On each side of a weeding robot's camera, one of these holds three lamps that light the soil. From the middle of the lamp's place on the underside of the head's base plate: M4 threads are at ±64 mm across and ±90 mm along, the hood's lower edge is 73 mm down, and the lamp board, 84 × 240 mm, has three LED clusters at 85 mm pitch and six mounting holes at ±36 mm across, 0 and ±112 mm along, on 14 mm standoffs with 4.2 mm seats. Each cluster shines down through a 66 mm diffuser disc; stray reflections toward the camera are unwelcome, and the lamps see dust, damp and vibration, with 100 carriers needed a year.

The board has to hang low enough to shine past the hood's edge and still be protected by it. A hat-shaped channel does that: a floor 104 mm wide, two walls, and 20 mm flanges that screw to the base plate. It is 58 mm deep, so its floor stays 15 mm above the hood's edge.

I cut and bend it from 2 mm 5052 and anodise it black against reflections. The long walls stiffen it over its 258 mm length. The ends stay open.

Three 58 mm holes let the light out. The 66 mm diffusers lie inside on a 4 mm rim, so they can't drop through. Loose, they could still slide out at the ends, as the end standoffs leave 67.8 mm between them, so a 1 mm bead of neutral silicone holds each one to its rim. Six 4.2 mm holes take pressed-in standoffs; the middle pair just clears the central diffuser. The flange holes are 5 mm for M4 screws, which allows for the bends.

CAD program (build123d, mm):

```python
"""Lamp carrier. The origin is the middle of the floor's underside, 58 mm below the base plate; x runs across, y rearward and z up."""

from build123d import *

SKIN = 2
BENCH_Z = 770
LAMP_Z = 712
LAMP_PITCH = 85
LAMP_D = 58
CARRIER_W = 104
CARRIER_LENGTH = 258
LAMP_BOARD_HOLES = [(x, y) for x in (-36, 36) for y in (-112, 0, 112)]
Z = Vector(0, 0, 1)
SIDES = (1, -1)
ON_BASE = (Align.CENTER, Align.CENTER, Align.MIN)
CUT = Mode.SUBTRACT


def both_sides(half):
    """A closed or open line from its right half."""
    return [*half, *((-p[0], *p[1:]) for p in reversed(half))]


HOME = Location()
CARRIER_HOLES = [(s * (CARRIER_W / 2 + 12), y) for s in SIDES for y in (-90, 90)]


def rounds(d, z0, z1, places=(HOME,), mode=Mode.ADD):
    """A cylinder from z0 to z1 along each place's axis."""
    with Locations(*places), Locations((0, 0, min(z0, z1))):
        Cylinder(d / 2, abs(z1 - z0), align=ON_BASE, mode=mode)


def holes(d, places, depth=20, top=0):
    rounds(d, top, top - depth, places, CUT)


def outline(plane, points):
    """A closed sketch through (u, v) or (u, v, corner radius)."""
    with BuildSketch(plane, mode=Mode.PRIVATE) as sketch:
        corners = [p[:2] for p in points]
        turning = sum(a[0] * b[1] - a[1] * b[0] for a, b in zip(corners, corners[1:] + corners[:1]))
        Polygon(*(corners if turning > 0 else corners[::-1]), align=None)
        for u, v, radius in (p for p in points if len(p) == 3):
            fillet(sketch.vertices().sort_by_distance((u, v, 0))[0], radius)
    return sketch.sketch


def folded(plane, path, t=SKIN, radius=SKIN):
    """The section of a bent sheet that lies to the left of path."""
    ways = [(Vector(*b) - Vector(*a)).normalized() for a, b in zip(path, path[1:])]
    near, far = [], []
    for point, before, after in zip(path, ways[:1] + ways, ways + ways[-1:]):
        inner = Vector(*point) + Z.cross(before + after) * (t / (1 + before.dot(after)))
        turn = before.cross(after).Z
        radii = [(), ()] if abs(turn) < 1e-9 else [(radius + t,), (radius,)] if turn > 0 else [(radius,), (radius + t,)]
        near.append((*point, *radii[0]))
        far.append((inner.X, inner.Y, *radii[1]))
    return outline(plane, near + far[::-1])


def across(y):
    """The plane at y with u = x and v = z; extruding from it goes forward."""
    return Plane.XZ.offset(-y)


half, top = CARRIER_W / 2, BENCH_Z - LAMP_Z - SKIN
with BuildPart() as carrier:
    extrude(folded(across(CARRIER_LENGTH / 2), both_sides([(half + 20, top), (half, top), (half, 0)])[::-1]), CARRIER_LENGTH)
    holes(LAMP_D, [(0, k * LAMP_PITCH) for k in (-1, 0, 1)], top=SKIN)
    holes(4.2, LAMP_BOARD_HOLES, top=SKIN)
    holes(5, CARRIER_HOLES, top=top + SKIN)

result = carrier.part
```
